A sprung drive wheel of a mobile robot slides up and down on two upright guides, and this part is one of them; 1200 are needed a year. It stands between two 3 mm steel plates whose facing sides are 155 mm apart, each with a 6.6 mm hole on its axis, and two linear ball bushes of 12 mm bore run on it between 4 and 94 mm above the lower plate, each pressing sideways with up to 330 N. A spring and sleeve with at least 13 mm of bore are slipped over it after it is fixed to the lower plate and before the upper plate goes on, and it works indoors in damp air.

Balls run straight on this surface, so it has to be hard and ground. I cut it from 12 mm hardened linear shaft, which comes finished to size, and leave it oiled. The length is the plates' gap, 155 mm. Each end is faced and tapped M6, 19 mm deep, in the softer core, so one screw through each plate holds it.

Taken as a single load at mid-span, 330 N gives 330 × 155 / 4 = 12.8 N m, or 75 MPa in a 12 mm bar, and bends it by about 0.1 mm.

A smooth round rod turns with its screw. A 4 mm cross hole at 120 mm takes a pin to hold it by. Its edge is 24 mm above the bushes' highest point, so no ball crosses it, and it misses the tapped hole from the top. The sleeve later covers it.

The part in build123d (millimetres):

```python
"""Guide rod."""

import math
from build123d import *

def tan(degrees):
    return math.tan(math.radians(degrees))


PLATE = 3  # frame plates
PITCH = {3: 0.5, 4: 0.7, 6: 1.0}
TAP_DEPTH, DRILL_DEPTH = 19, 23  # blind M6 holes
BASE_Z = 70  # underside of the base plate, the height of a caster
BASE_TOP = BASE_Z + PLATE
TOP_Z = 228  # underside of the top plate
POST_AF = 14
POST_L = TOP_Z - BASE_TOP
ROD_D = 12
TOMMY_D, TOMMY_AT = 4, 120  # a pin in this cross hole holds the rod while it is screwed down


def blind_m6():
    """Tapped hole that goes down from z = 0, with its chamfer and the drill's point."""
    core = (6 - PITCH[6]) / 2
    with BuildPart() as hole:
        with BuildSketch(Plane.XZ):
            Polygon((0, 0), (0, -DRILL_DEPTH - core / tan(59)), (core, -DRILL_DEPTH), (core, -TAP_DEPTH), (3, -TAP_DEPTH), (3, -0.3), (3.3, 0), align=None)
        revolve()
    return hole.part


def post(length, d=None):
    """Hexagon bar, or round bar of that diameter, tapped M6 at both ends."""
    with BuildPart() as bar:
        with BuildSketch():
            if d:
                Circle(d / 2)
            else:
                RegularPolygon(POST_AF / 2, 6, major_radius=False)
        extrude(amount=length)
        if d:
            chamfer(bar.edges().filter_by(GeomType.CIRCLE), 0.5)
        with Locations(Location((0, 0, length)), Location((0, 0, 0), (180, 0, 0))):
            add(blind_m6(), mode=Mode.SUBTRACT)
    return bar.part


with BuildPart() as rod:
    add(post(POST_L, ROD_D))
    with Locations(Location((0, 0, TOMMY_AT), (0, 90, 0))):
        Hole(TOMMY_D / 2)

result = rod.part
```
